Two spring leaves in an overload relay switch its control circuits. Each needs a moving contact.

- Leaf: phosphor bronze, 4 mm wide and 0.2 mm thick, with a 1.2 mm hole. Its spring temper must survive the fitting.
- Fixed contact opposite: silver-nickel, 2.5 mm diameter, 0.7 mm high, crowned to a radius of 5 mm. It stands on a terminal whose face is 1.4 mm from the leaf's face when the contact is closed.
- The leaf can lean about 3° when closed.
- Contact force only 0.15 to 0.2 N; 3 A at 230 V AC.
- Closed panel, -25 to +40 °C, not sealed against fine dust.
- 200,000 a year. The metal is dear, so use little of it.

With at most 0.2 N behind it, the contact needs a metal that conducts well and stays clean enough to touch: fine silver. It is also soft enough to be headed cold and closed on a thin leaf.

The leaf is too thin to weld a tip to, and heat would soften it, so the contact is a rivet. Its 1.2 mm shank fills the hole. Behind the leaf it is upset to a head of 1.8 × 0.3 mm, which uses 1.8² × 0.3 / 1.2² = 0.7 mm of shank.

The front head is 2.5 mm across, like the contact it meets, and 0.7 mm high, which fills the other half of the 1.4 mm gap. Its face is crowned to a radius of 5 mm. When the leaf leans 3° the touching point moves only 5 × sin 3° = 0.26 mm from the middle. A flat face would bear the lean too, since the contact opposite is crowned. But two equal crowns touch on a smaller spot than a crown and a flat, with 2^(2/3) = 1.6 times the pressure, and that helps so small a force through dust and tarnish.

The part in FreeCAD (millimetres):

```python
"""Contact rivet. The moving contact: a leaf is too thin to weld a tip to."""

import FreeCAD as App
import Part
from FreeCAD import Vector

TIP_D = 2.5
TIP_H = 0.7
LEAF_T = 0.2
RIVET_D = 1.2
RIVET_LENGTH = 0.9


def disc(centre, d, zs, arc=(0, 360)):
    """An upright cylinder, or its sector between two angles."""
    base = Vector(*centre, min(zs))
    axis = Vector(0, 0, 1)
    cylinder = Part.makeCylinder(d / 2, abs(zs[1] - zs[0]), base, axis, arc[1] - arc[0])
    return cylinder.rotated(base, axis, arc[0])


def make_contact_tip():
    tip = disc((0, 0), TIP_D, (0, TIP_H))
    return tip.common(Part.makeSphere(5, Vector(0, 0, TIP_H - 5), Vector(0, 1, 0)))


riveted = True

rivet = make_contact_tip()
rivet = rivet.fuse(disc((0, 0), RIVET_D, (0, -LEAF_T if riveted else -RIVET_LENGTH)))
if riveted:
    rivet = rivet.fuse(disc((0, 0), 1.8, (-LEAF_T, -LEAF_T - 0.3)))

result = rivet.removeSplitter()
Part.show(result)
```
